An upright panel closes the back of an indoor robot and carries its switches and charging contacts. Places are (y, z) in mm from the robot's middle and the floor. It joins a plate whose top is at z 109 and another whose underside is at z 266, each by M5 screws at y ±60, 12 inside the panel's outer face. It holds an M22 stop button (28, 240), an M22 switch (67, 205), an M16 fuse (69, 243) and an M12 fuse (69, 168). On its outer face, 4 mm off, sit a warm power board on four M3 points, 44 × 56 about (0, 192), and a Wi-Fi board on M3 points at (-55, 243) and (1, 243). Their sockets are 6 to 11 mm high and reach in through the panel, at y ±8, z 166 to 183, and at (-17, 239). Outside, a contact block takes M4 screws at (±50, 134), and four live screws in 8 mm insulating necks pass at y ±30, z 123 and 145. A palm may hit the stop with 200 N. Yearly need: 300.

The panel spans 157 mm between two plates and needs a flange at each end, so I fold it as a channel from 2 mm DC01, 164 mm wide with 21 mm flanges. Clinched M5 nuts in the flanges let it be screwed on from outside the two plates.

The stop button decides the thickness. A 200 N blow 26 mm below the top gives 200 × 26 × 131 / 157 = 4.3 N m. At that height the openings leave about 85 mm of metal, so the stress averages about 77 N/mm²; it is higher beside the button.

Steel close behind the Wi-Fi board would screen it, so a 41 × 28 mm window lies opposite it and lets its socket through. Three windows, 60 mm high, let air past the power board, whose sockets reach in through the middle one. The webs between them are 17 mm wide and hold the board's clinched standoffs. A clinched M3 standoff needs about 6 mm from its centre to an edge, or the edge bulges and the grip suffers. The middle window is therefore 32 mm wide, which gives the lower two standoffs 6 mm; a window of 34 mm would leave them only 5 mm. The live screws get 8.2 mm holes for their insulating necks. Panel holes have 0.5 mm of play.

CAD program (OpenSCAD, mm):

```openscad
// Rear plate. Its origin lies on the floor, under the outer face.

$fn = 96;
eps = 0.01;

SHEET = 2;
PLATE = 3;
CLEAR = 4.5;  // M4 clearance holes
CLINCH_HOLE = 6.4;  // seats of the M5 self-clinching nuts
STANDOFF_HOLE = 4.2;  // seats of the M3 self-clinching standoffs
BASE_Z = 109;
POST_H = 157;
POST_TOP = BASE_Z + POST_H;
POWER_Z = 192;
POWER_HOLES = [44, 56];
RADIO_Y = -27;
RADIO_Z = 243;
RADIO_HOLES = 56;
REAR_W = 164;
REAR_FLANGE = 21;
REAR_SCREW = 12;
REAR_SCREW_Y = 60;
MID_WINDOW = [32, 60];
WINDOW_Z = 189;
SIDE_WINDOW = [33, 52];
SIDE_WINDOW_SLANT = 11;
TOP_WINDOW = [41, 28];
TOP_WINDOW_AT = [-27, 240];
STOP_AT = [28, 240];
FUSE_AT = [69, 243];
LOGIC_FUSE_AT = [69, 168];
SWITCH_AT = [67, 205];
PANEL_PLAY = 0.5;
// threads of the panel parts
BUTTON_D = 16;
SWITCH_D = 22;
EYE_D = 12;
BLOCK_Z = 134;
BLOCK_SCREW_Y = 50;
CONTACT_PITCH = 22;
CONTACT_SCREW_Y = 30;
CONTACT_CLEAR = 8.2;
SIDES = [-1, 1];

function grid(size, middle = [0, 0]) =
    [for (i = SIDES, j = SIDES) middle + [i * size[0] / 2, j * size[1] / 2]];

REAR_HOLES = [for (s = SIDES) [-REAR_SCREW, s * REAR_SCREW_Y]];
POWER_STANDOFFS = grid(POWER_HOLES, [0, POWER_Z]);
RADIO_STANDOFFS = [for (s = SIDES) [RADIO_Y + s * RADIO_HOLES / 2, RADIO_Z]];
REAR_STANDOFFS = concat(POWER_STANDOFFS, RADIO_STANDOFFS);
BLOCK_SCREWS = [for (s = SIDES) [s * BLOCK_SCREW_Y, BLOCK_Z]];
CONTACT_SCREWS = grid([2 * CONTACT_SCREW_Y, CONTACT_PITCH], [0, BLOCK_Z]);

// The section of the sheet: a wall with a flange at each end, in x and z.
module section() {
    bend = 2 * SHEET;  // outer radius

    module core() {
        translate([-2 * REAR_FLANGE, BASE_Z + bend])
            square([2 * REAR_FLANGE - bend, POST_H - 2 * bend]);
    }

    intersection() {
        translate([-REAR_FLANGE, BASE_Z - 1])
            square([REAR_FLANGE + 1, POST_H + 2]);
        difference() {
            offset(r = bend) core();
            offset(r = bend - SHEET) core();
        }
    }
}

module rounded_rectangle(size, r) {
    offset(r = r)
        square([size[0] - 2 * r, size[1] - 2 * r], center = true);
}

// Holes of one diameter at their places.
module circles(d, places) {
    for (p = places)
        translate(p) circle(d = d);
}

module windows() {
    near = SIDE_WINDOW[0];
    far = SIDE_WINDOW[1];
    high = MID_WINDOW[1] / 2;

    translate([0, WINDOW_Z]) {
        rounded_rectangle(MID_WINDOW, PLATE);
        for (turn = [0, 180])
            rotate(turn)
                polygon([
                    [far, -high],
                    [far, high],
                    [near + SIDE_WINDOW_SLANT, high],
                    [near, high - SIDE_WINDOW_SLANT],
                    [near, SIDE_WINDOW_SLANT - high],
                    [near + SIDE_WINDOW_SLANT, -high]
                ]);
    }
    translate(TOP_WINDOW_AT)
        rounded_rectangle(TOP_WINDOW, SHEET);
}

module wall_holes() {
    circles(EYE_D + PANEL_PLAY, [LOGIC_FUSE_AT]);
    circles(BUTTON_D + PANEL_PLAY, [FUSE_AT]);
    circles(SWITCH_D + PANEL_PLAY, [STOP_AT, SWITCH_AT]);
    circles(STANDOFF_HOLE, REAR_STANDOFFS);
    circles(CLEAR, BLOCK_SCREWS);
    circles(CONTACT_CLEAR, CONTACT_SCREWS);
}

difference() {
    rotate([90, 0, 0])
        linear_extrude(height = REAR_W, center = true)
            section();

    // windows and holes of the wall
    translate([-SHEET - eps, 0, 0])
        rotate([90, 0, 90])
            linear_extrude(height = SHEET + 2 * eps) {
                windows();
                wall_holes();
            }

    // nuts in both flanges
    translate([0, 0, BASE_Z - eps])
        linear_extrude(height = POST_H + 2 * eps)
            circles(CLINCH_HOLE, REAR_HOLES);
}
```
